- The part bears a steel ball of Ø28 and takes the push of a motion platform's leg, up to 1005 N.
- The ball tilts up to 47° every way and spins freely. Its free end has a Ø7.4 flat.
- All heights are from the ball centre. A steel bore of Ø31 surrounds the seat. Below it lies a shim, 22 × 30, with its top at −16.5.
- A steel ring closes the joint from above and ends at −7. It must tighten on the housing, not on this part.
- Grease enters from below through a central Ø10.8 hole.
- Dry classroom; 60 a year.

Acetal slides well on steel and turns cleanly from bar, so no mould is needed for 60 a year.

The cup is Ø28.04, which gives the ball 0.04 of play. It reaches up to 7.5 below the ball centre, where it is Ø23.7 wide. Less the central hole, that leaves about 390 mm² seen along the leg, so 1005 N presses with 2.6 MPa, or about 2.9 when the ball's flat tilts into the cup.

The top stops 0.5 short of the closing ring. The ring can therefore seat on the housing, and a thicker shim can lift the seat as it wears.

Outside it is Ø30.9, for 0.1 of play in the bore, with a 0.6 chamfer at the foot so that it drops in easily. The Ø8 hole passes the grease to the ball; beside it the floor is still 3 thick.

The model, in CadQuery:

```python
"""Ball seat."""

import cadquery as cq

ball_d = 28
ball_play = 0.04
ring_foot = 7
ring_gap = 0.5
seat_d = 31
seat_floor = 16.5
seat_hole = 8
seat_play = 0.1
cup_d = ball_d + ball_play
seat_top = ring_foot + ring_gap


def half(*outline):
    """Half a turned section, from (diameter, z) corners."""
    return cq.Workplane("XZ").polyline([(d / 2, z) for d, z in outline]).close()


seat = (
    half(
        (seat_hole, -seat_floor),
        (seat_d - seat_play - 1.2, -seat_floor),
        (seat_d - seat_play, 0.6 - seat_floor),
        (seat_d - seat_play, -seat_top),
        (seat_hole, -seat_top),
    )
    .revolve(360, (0, 0), (0, 1))
    .cut(cq.Workplane("XY").sphere(cup_d / 2))
)

result = seat
```
